- Carries an instrument's electric units, so that they can be fitted and wired on the bench and go in as one. 30 a year.
- Datum: centre of the frame's four M4 bosses, at x ±105, y ±70 mm; seen from behind.
- Room: x ±123; deck at y −89; 6.5 mm free in front of the boss faces.
- Power supply, 82 wide × 99 high, centre (71, 15): M3 threads in its base, 2 mm deep, at x 40 and 102, y −22 and 52.
- Laser supply: M3 screws at x −11.5 and 17.5, y −35.5 and 55.5.
- Control board, 90 × 126, centre (−68, 0): M3 standoffs with 6 mm studs at x −108 and −28, y −58, 0 and 58.
- Cable bar: M3 posts at (−19.5, 26) and (115.5, 26).
- Tie mounts, M3: (42, 74), (26, −49), (−24, 74).
- Load: the supplies weigh 0.4 kg together. Indoor air.

The bosses already hold the plate clear of the casting, so it can be flat: one cut sheet of 5052-H32, 240 × 162 mm, with core holes that are then tapped.

Thickness follows from the threads. Fifteen M3 screws and studs go straight into the plate, and 3 mm gives each of them six pitches without a loose nut behind. A 6 mm stud then stands out 3 mm in front, inside the 6.5 mm that is free.

The power supply has its threads in its own base, so its four holes are plain Ø3.4 and its screws come from the front, before the plate goes in.

The four M4 holes lie at y ±70, outside the units. An 8 mm screw head there clears the board's edge by 3 mm and the power supply's by 1.5 mm, so the loaded plate can be screwed in from behind. Its width leaves 3 mm to the frame on either side.

The part in CadQuery (millimetres):

```python
"""Mounting plate."""

import cadquery as cq

CLEARANCE = {2: 2.4, 2.5: 2.9, 3: 3.4, 4: 4.5, 5: 5.5, 6: 6.6, 8: 9}
SIDES = (-1, 1)
CHASSIS_W = 240
CHASSIS_H = 162
CHASSIS_T = 3
CHASSIS_SCREWS = [(sx * 105, sy * 70) for sx in SIDES for sy in SIDES]
SUPPLY_AT, SUPPLY_HOLES = (71, 15), (74, 62)
IGNITER_AT = (3, 10)
IGNITER_HOLES = (29, 91)
CONTROL_AT = (-68, 0)
CONTROL_HOLES = (80, 116)
PLATE_SADDLES = [(42, 74, 90), (26, -49, 0), (-24, 74, 0)]
BAR_POSTS = (-19.5, 115.5)
BAR_UP = 26


def grid(pitches, at=(0, 0)):
    return [(at[0] + sx * pitches[0] / 2, at[1] + sy * pitches[1] / 2) for sx in SIDES for sy in SIDES]


def pair(x, y=0):
    return [(side * x, y) for side in SIDES]


CONTROL_SCREWS = grid(CONTROL_HOLES) + pair(CONTROL_HOLES[0] / 2)
CHASSIS_THREADS = grid(IGNITER_HOLES, IGNITER_AT) + [(CONTROL_AT[0] + x, CONTROL_AT[1] + y) for x, y in CONTROL_SCREWS]
CHASSIS_THREADS += [(x, BAR_UP) for x in BAR_POSTS] + [(x, y) for x, y, _ in PLATE_SADDLES]


def chassis_outline(tapped):
    """The mounting plate, with its tapped holes at that diameter."""
    face = cq.Sketch().rect(CHASSIS_W, CHASSIS_H).vertices().fillet(4).reset()
    for points, d in ((CHASSIS_SCREWS, CLEARANCE[4]), (grid(SUPPLY_HOLES[::-1], SUPPLY_AT), CLEARANCE[3]), (CHASSIS_THREADS, tapped)):
        face = face.push(points).circle(d / 2, mode="s").reset()
    return face


result = cq.Workplane("XY").placeSketch(chassis_outline(3)).extrude(CHASSIS_T)
```
